Needed: a cross-piece between two cockpit posts that carries the steering wheel's rails over the driver's shins.

- Heights count from the cockpit floor.
- Posts: 40 x 40 mm profile with 8 mm slots, centres 486 mm apart, 638 mm high. Their front faces lie in one plane.
- Rails: two 40 x 40 mm profiles at ±101 mm from the middle, undersides at 385 mm. They reach from 61 mm behind the posts' front plane to 255 mm ahead of it.
- Wheel base: 15 kg, centred 50 mm ahead of that plane, at up to 1.5 g.
- Free for the shins: 400 mm wide, 310 mm high.
- It should also keep the posts from leaning sideways.
- 60 a year.

An arch cut from one plate gives both a shelf for the rails and a stiff frame between the posts. A bare crossbar would leave the posts freer to lean.

- **Plate:** 5 mm S235, 524 mm wide, bolted to the posts' front faces. Three M8 screws a side, at 62, 179 and 295 mm, make each leg a long, stiff joint.
- **Opening:** 446 mm wide and 343 mm high in the middle, with rounded corners.
- **Shelf:** the top edge folds back 72 mm between the posts. Each rail lies on it with two screws from below, 28 mm apart.
- **Load:** 15 x 9.81 x 1.5 = 221 N at 50 mm twists the top by 11 N m, half to each side. Shelf and the 29 mm web see 5,500 x 5 / 4,208 = 6.5 MPa. The shelf isn't fixed to the posts, so the twist bends each leg at its top screw, where 34 mm of plate are left beside the hole: 5,500 / (34 x 5 x 5 / 6) = 39 MPa, against a yield of 235 MPa. Stiffness under the driver's hands decides here, not strength.

The shelf is 2 mm short of each post, so paint and bend tolerance don't jam it.

The model, in build123d:

```python
"""Bridge. The arch between the rear posts, over the driver's shins.

The cockpit floor lies at z = 545 and the posts' front plane at y = -301; -y points ahead.
"""

import math
from typing import NamedTuple
from build123d import *

CLEAR = {3: 3.4, 4: 4.5, 5: 5.5, 6: 6.6, 8: 9, 10: 11, 12: 13.5}
GRID = 40
REAR_POST = (243, -281)
BRIDGE_T, BRIDGE_Z, BRIDGE_DEPTH, BRIDGE_BOLT_Z = 5, (556, 930), 72, (607, 724, 840)
BRIDGE_ARCH = [(223, 830), (214, 855), (97, 901), (58, 888)]
WHEEL_RAIL_X = 101
WHEEL_RAIL_BOLTS = (-278, -250)
X, Y, Z = Vector(1, 0, 0), Vector(0, 1, 0), Vector(0, 0, 1)
BOTH = (1, -1)


def sin(degrees):
    return math.sin(math.radians(degrees))


def cos(degrees):
    return math.cos(math.radians(degrees))


def tan(degrees):
    return math.tan(math.radians(degrees))


def at(point, z=Z, x=None):
    """A place whose z points the given way. A screw's place is the face under its head, with z toward the screwdriver."""
    return Location(Plane(point, x_dir=x, z_dir=z))


def mirrored(half):
    """The closed outline that a half, drawn on the +x side, gives."""
    return [*half, *[(-p[0], *p[1:]) for p in reversed(half) if p[0]]]


def rounded(points, r):
    return [(p[0], p[1], r) for p in points]


def outline(points):
    """A flat face through the corners (x, y) or (x, y, radius)."""
    spots, corners, edges = [Vector(p[0], p[1]) for p in points], [], []
    for k, (point, here) in enumerate(zip(points, spots)):
        back, on = (spots[k - 1] - here).normalized(), (spots[(k + 1) % len(spots)] - here).normalized()
        r, half = point[2] if len(point) > 2 else 0, back.get_angle(on) / 2
        corners.append((here + back * r / tan(half), here + (back + on).normalized() * (r / sin(half) - r), here + on * r / tan(half)) if r else (here,))
    for corner, following in zip(corners, corners[1:] + corners[:1]):
        if len(corner) == 3:
            edges.append(Edge.make_three_point_arc(*corner))
        if (following[0] - corner[-1]).length > 1e-6:
            edges.append(Edge.make_line(corner[-1], following[0]))
    return Face(Wire(edges))


def bore(places, section):
    """Cuts a hole of the half section (radius, depth) under each place."""
    points = [(0, -section[0][1]), *[(r, -depth) for r, depth in section], *([(0, -section[-1][1])] if section[-1][0] else [])]
    tool = Solid.revolve(Plane.XZ * outline(points), 360, Axis.Z)
    add([tool.moved(place) for place in places], mode=Mode.SUBTRACT)


def holes(places, d, depth):
    bore(places, [(d / 2, 0), (d / 2, depth)])


class Side(NamedTuple):
    """One flat of a sheet-metal piece. u and v lie in its face, the metal lies behind it, and root is where a bend ends."""
    origin: Vector
    u: Vector
    v: Vector
    out: Vector
    t: float
    root: tuple = ()

    def point(self, u, v, lift=0):
        return self.origin + self.u * u + self.v * v + self.out * lift

    def places(self, spots, lift=0):
        return [at(self.point(u, v, lift), self.out, self.u) for u, v in spots]

    def face(self, points):
        return Plane(self.origin, x_dir=self.u, z_dir=self.u.cross(self.v)) * outline(points)


def panel(side, points, folds=None, radius=None):
    """Adds one flat, drawn to the sharp corners of its bends, and returns the sides that these bends begin.

    folds: {number of the edge: angle} or {number: (angle, short at its start, short at its end)}; a positive angle folds away from the face.
    On a new side, u is the piece's own coordinate along the bend and v the distance from the corner; its points run from low u to high u.
    """
    t, r, first = side.t, radius or side.t, len(side.root) // 2
    points = [*side.root[:1], *points, *side.root[1:]]
    folds = {k + first: f if isinstance(f, tuple) else (f, 0, 0) for k, f in (folds or {}).items()}
    spots, count = [Vector(p[0], p[1]) for p in points], len(points)
    sense = math.copysign(1, sum(a.cross(b).Z for a, b in zip(spots, spots[1:] + spots[:1])))
    ways = [(spots[(k + 1) % count] - spots[k]).normalized() for k in range(count)]
    outs = [way.cross(Z) * sense for way in ways]
    backs = [(r + t * (folds[k][0] > 0)) * tan(abs(folds[k][0]) / 2) if k in folds else 0 for k in range(count)]
    flat = []
    for k, spot in enumerate(spots):
        if backs[k] or backs[k - 1]:
            spot = spot + (ways[k] * backs[k - 1] - ways[k - 1] * backs[k]) / -ways[k].dot(outs[k - 1])
        flat.append((spot.X, spot.Y, *points[k][2:]))
    extrude(side.face(flat), t, dir=-side.out)
    sides = []
    for k, (angle, short_a, short_b) in folds.items():
        along, away = (side.u * w.X + side.v * w.Y for w in (ways[k], outs[k]))
        a = side.point(*flat[k][:2]) + along * (short_a or 0.5 * ((k - 1) % count in folds))
        b = side.point(*flat[(k + 1) % count][:2]) - along * (short_b or 0.5 * ((k + 1) % count in folds))
        axis = Axis(a + side.out * (-r - t if angle > 0 else r), side.out.cross(away) * angle)
        revolve(Face(Wire.make_polygon([a, b, b - side.out * t, a - side.out * t])), axis, abs(angle))
        u = along * math.copysign(1, max(along, key=abs))
        corner = a + away * backs[k]
        root = tuple((p, backs[k]) for p in sorted((a.dot(u), b.dot(u))))
        sides.append(Side(corner - u * corner.dot(u), u, away * cos(angle) - side.out * sin(angle), side.out * cos(angle) + away * sin(angle), t, root))
    return sides


def flange(side, length, fold=None, corner=3, radius=None):
    """A plain flange of this outside length; with a fold at its far edge, it returns the next side."""
    (low, _), (high, _) = side.root
    r = 0 if fold else corner
    sides = panel(side, [(low, length, r), (high, length, r)], {0: fold} if fold else None, radius)
    return sides[0] if fold else None


REAR_POST_FRONT = REAR_POST[1] - GRID / 2
BRIDGE_BOLTS = [at((s * REAR_POST[0], REAR_POST_FRONT - BRIDGE_T, z), -Y) for s in BOTH for z in BRIDGE_BOLT_Z]
WHEEL_RAIL_SCREWS = [at((s * WHEEL_RAIL_X, y, BRIDGE_Z[1] - BRIDGE_T), -Z) for s in BOTH for y in WHEEL_RAIL_BOLTS]

face, (low, high), outer = Side(Y * (REAR_POST_FRONT - BRIDGE_T), X, Z, -Y, BRIDGE_T), BRIDGE_Z, REAR_POST[0] + GRID / 2 - 1
reach = REAR_POST[0] - GRID / 2 - 2
half = [*rounded(BRIDGE_ARCH[::-1], 12), (BRIDGE_ARCH[0][0], low, 4), (outer, low, 4), (outer, high - 16, 4), (reach, high - 16, 3), (reach, high)]
with BuildPart() as part:
    top, = panel(face, mirrored(half), {len(half) - 1: 90})
    flange(top, BRIDGE_DEPTH, corner=8)
    holes(BRIDGE_BOLTS + WHEEL_RAIL_SCREWS, CLEAR[8], BRIDGE_T)

result = part.part
```
